This part holds a robot's battery together so that two people can lift it out whole. Measure from the middle of the pack's floor, x across and y along, in mm.

- Contents: two rows of cells between two end plates, each 262.4 wide, 205 high and 9.5 thick, with mid-planes at y ±156.3. Their lower corners are cut off by 4.
- The end plates have M5 threads in their side edges, 25, 100 and 175 above the floor.
- The pack stands on four feet over M6 studs at x ±100, y ±182. The nuts go on from above with the cells in place.
- The pack weighs about 39 kg; allow three times that over bumps, 1.1 kN.
- It must be possible to stick insulation flat to the outside.
- Two a year.

The end plates already close the ends, so the tub needs only a floor and two sides. A channel takes two bends and no welding, and its outside is flat for the insulation but for the heads of the twelve side screws. M5 button heads stand out 2.75 mm, so the side insulation needs a 12 mm hole over each. I use 5052-H32, 3.04 mm thick, which bends cleanly to the 4 mm inside radius that the end plates' corners allow.

The inside is 262.4 mm wide, the same as the end plates, so the side screws pull metal to metal. The sides are 198 mm high outside, which leaves 20 mm above the top screws. They also stiffen the floor, so 1.1 kN on four feet does not need a thicker sheet.

The studs lie outside the end plates, where a socket can reach them from above. The channel is therefore 388 mm long and runs 12 mm past them. Their holes are 7 mm, so that the heavy pack finds four studs without a fight.

The model, in FreeCAD:

```python
"""Battery tub. Here x runs along the pack and y across it; z = 0 is the tub's underside, 3.04 below the pack's floor."""

import FreeCAD as App
import Part
from FreeCAD import Vector

T3 = 3.04
T10 = 9.53
CLEAR = {3: 3.4, 4: 4.5, 5: 5.5, 6: 6.6, 8: 9, 10: 11}  # clearance holes
CELL = (130, 36.7, 195)
CELLS = 8
PACK_Y = 255
LINER = 0.5
PAD_GAP = 5.5
PACK_HALF = 131.2
CELL_PITCH = CELL[1] + LINER
PACK_END_Y = (PACK_Y + T10 / 2, PACK_Y + 1.5 * T10 + CELLS * CELL_PITCH + PAD_GAP)
PACK_SPAN = PACK_END_Y[1] - PACK_END_Y[0]
PACK_SIDE_Z = (25, 100, 175)
PACK_FOOT = (100, 182)
TUB_L, TUB_H, TUB_R = 388, 198, 4
X, Y, Z = Vector(1, 0, 0), Vector(0, 1, 0), Vector(0, 0, 1)


def rounded_block(length, half, bottom, top, r):
    """A block along x, with its two long bottom edges rounded."""
    block = Part.makeBox(length, 2 * half, top - bottom, Vector(-length / 2, -half, bottom))
    edges = [e for e in block.Edges if e.BoundBox.XLength > length / 2 and e.CenterOfMass.z < bottom + 0.1]
    return block.makeFillet(r, edges)


def tub_holes():
    holes = []
    half = PACK_HALF + T3 + 1
    for a in (-1, 1):
        # each side hole runs across the tub, through both walls
        for z in PACK_SIDE_Z:
            holes.append(Part.makeCylinder(CLEAR[5] / 2, 2 * half, Vector(a * PACK_SPAN / 2, -half, T3 + z), Y))
        for b in (-1, 1):
            holes.append(Part.makeCylinder(7 / 2, T3 + 2, Vector(a * PACK_FOOT[1], b * PACK_FOOT[0], -1), Z))
    return holes


outer = rounded_block(TUB_L, PACK_HALF + T3, 0, TUB_H, TUB_R + T3)
inner = rounded_block(TUB_L + 2, PACK_HALF, T3, TUB_H + 1, TUB_R)
tub = outer.cut(inner)
for hole in tub_holes():
    tub = tub.cut(hole)

result = tub
Part.show(result)
```
